From the axis of a level 12 mm rod (x along it from the part's middle, y rearward, z up), this part carries a fraction collector's cantilever arm on two ball bushes 21 mm across and 30 long. The arm's foot lies on it at z 61, with M4 screws at x -8 and 11 and 3 mm dowels at x 1.5, all at y -16 and 14.5; two end plates tie it to a second bush housing on a rod 110 mm higher, with M3 screws at (y, z) = (-16, 54.5) and (14, 29) and 3 mm dowels at (14, 55) and (15, -9); a belt clamp seats at y 19, with M3 screws at x ±11, z 6, and a circuit board at x ±24, z 16.5. A hand may press 50 N on the arm 246 mm ahead of the rod, the belt pulls 31 N, a pan lies at z -16.5, with screw heads 3 mm high on it under the part's rear edge, a wall edge at y -27 and a motor starts at y 19.5 above z 27; 300 are built yearly.

The bushes, the arm's seat and the belt's face must be true to one another, so I mill them in one block of aluminium 6061-T6. A single bore, 21 H7 and 60.4 mm long, takes both bushes end to end with 0.4 mm to spare.

The hand's moment is 50 x 0.246 = 12.3 N m. Over 110 mm between the rods it puts 112 N on this bore. A rear web 10 mm thick and 60.4 wide joins the bore's boss to the arm's seat. It bends at about 4 N m, which is only 4 N/mm², so the front of the waist can be cut away to save moving weight. Radii of 10 mm lead into the web.

The seat runs forward to y -21, under the arm's front screws, and clears the wall's edge by 6 mm. The back is one plane at y 19, 0.5 mm short of the motor, and takes both the belt clamp and the board. The underside clears the pan by 3.5 mm, and the screw heads on it by 0.5 mm.

The model, in CadQuery:

```python
"""Carriage. The axis of its rod, the brief's datum, lies here at y 36, z 76."""

import cadquery as cq

PITCH = {3: 0.5, 4: 0.7}
DOWEL_D = 3
DOWEL_GRIP = 0.02
ARM_BOARD_Z = 92.5
ARM_HOLES = [(-24, 0), (24, 0)]
BELT_UP = 16  # the belt's middle over the pan
JAW_SCREWS, JAW_THREAD = [(-11, 6.5), (11, 6.5)], 6.8
BASE_T = 2
BASE_Z = 57.5
BASE_TOP = BASE_Z + BASE_T
ROD_Y = 36
ROD_Z = (76, 186)
BUSH_D = 21
BUSH_L = 30
CARRIAGE_L, HEAD_W = 2 * BUSH_L + 0.4, 28
CARRIAGE_FRONT, CARRIAGE_BOSS, CARRIAGE_WEB, CARRIAGE_BACK = 15, ROD_Y - HEAD_W / 2, 45, 55
CARRIAGE_LOW, CARRIAGE_WAIST, CARRIAGE_NOSE, CARRIAGE_TOP, CARRIAGE_R = 63, (89, 120), 126, 137, (10, 8)
RETAINER_SCREWS, RETAINER_THREAD = [(20, 130.5), (50, 105)], 5.5  # y, z
RETAINER_DOWELS, RETAINER_DOWEL_IN = [(50, 131), (51, 67)], 6
X_BELT_Z = BASE_TOP + BELT_UP
SPINE_SCREWS, SPINE_THREAD = [(x, y) for x in (-8, 11) for y in (20, 50.5)], 8.1
DOWELS, DOWEL_IN = [(1.5, 20), (1.5, 50.5)], 5


def pilot_depth(d, thread):
    """How deep a blind hole is drilled for this much thread."""
    return thread + 1.5 * PITCH[d] + 0.05


def tapped(work, places, d, thread):
    """Blind tapped holes, with the rest of their tap drill."""
    work = work.pushPoints(places).hole(d, thread)
    return work.pushPoints(places).hole(d - PITCH[d], pilot_depth(d, thread))


def dowel_holes(work, places, depth):
    """Blind reamed holes, with the rest of their drill."""
    work = work.pushPoints(places).hole(DOWEL_D - DOWEL_GRIP, depth)
    return work.pushPoints(places).hole(DOWEL_D - 0.2, depth + 1)


def edges_along(y, low, high):
    """Picks the edges at this y, from one height to the other."""
    return cq.selectors.BoxSelector((-1, y - 1, low - 1), (CARRIAGE_L, y + 1, high + 1))


# one half, up to the end face at +x
carriage = (
    cq.Workplane("YZ")
    .polyline([
        (CARRIAGE_BOSS, CARRIAGE_LOW), (CARRIAGE_BACK, CARRIAGE_LOW), (CARRIAGE_BACK, CARRIAGE_TOP), (CARRIAGE_FRONT, CARRIAGE_TOP),
        (CARRIAGE_FRONT, CARRIAGE_NOSE), (CARRIAGE_BOSS + 4, CARRIAGE_WAIST[1]), (CARRIAGE_WEB, CARRIAGE_WAIST[1]),
        (CARRIAGE_WEB, CARRIAGE_WAIST[0]), (CARRIAGE_BOSS, CARRIAGE_WAIST[0]),
    ])
    .close()
    .extrude(CARRIAGE_L / 2)
)
carriage = carriage.edges("|X").edges(edges_along(CARRIAGE_WEB, *CARRIAGE_WAIST)).fillet(CARRIAGE_R[0])
carriage = carriage.edges("|X").edges(edges_along(CARRIAGE_BOSS, CARRIAGE_LOW, CARRIAGE_WAIST[0])).fillet(CARRIAGE_R[1])

# an H7 bore for two ball bushes, and the holes for the retainers that close it
carriage = carriage.copyWorkplane(cq.Workplane("YZ", origin=(CARRIAGE_L / 2, 0, 0)))
carriage = carriage.pushPoints([(ROD_Y, ROD_Z[0])]).cskHole(BUSH_D, BUSH_D + 1, 90)
carriage = tapped(carriage, RETAINER_SCREWS, 3, RETAINER_THREAD)
carriage = dowel_holes(carriage, RETAINER_DOWELS, RETAINER_DOWEL_IN)

carriage = carriage.mirror("YZ", union=True)

# top
carriage = carriage.copyWorkplane(cq.Workplane("XY", origin=(0, 0, CARRIAGE_TOP)))
carriage = tapped(carriage, SPINE_SCREWS, 4, SPINE_THREAD)
carriage = dowel_holes(carriage, DOWELS, DOWEL_IN)

# back, places as z, x
carriage = carriage.copyWorkplane(cq.Workplane("ZX", origin=(0, CARRIAGE_BACK, 0)))
back_screws = [(X_BELT_Z + v, x) for x, v in JAW_SCREWS] + [(ARM_BOARD_Z, x) for x, _ in ARM_HOLES]
carriage = tapped(carriage, back_screws, 3, JAW_THREAD)

result = carriage
```
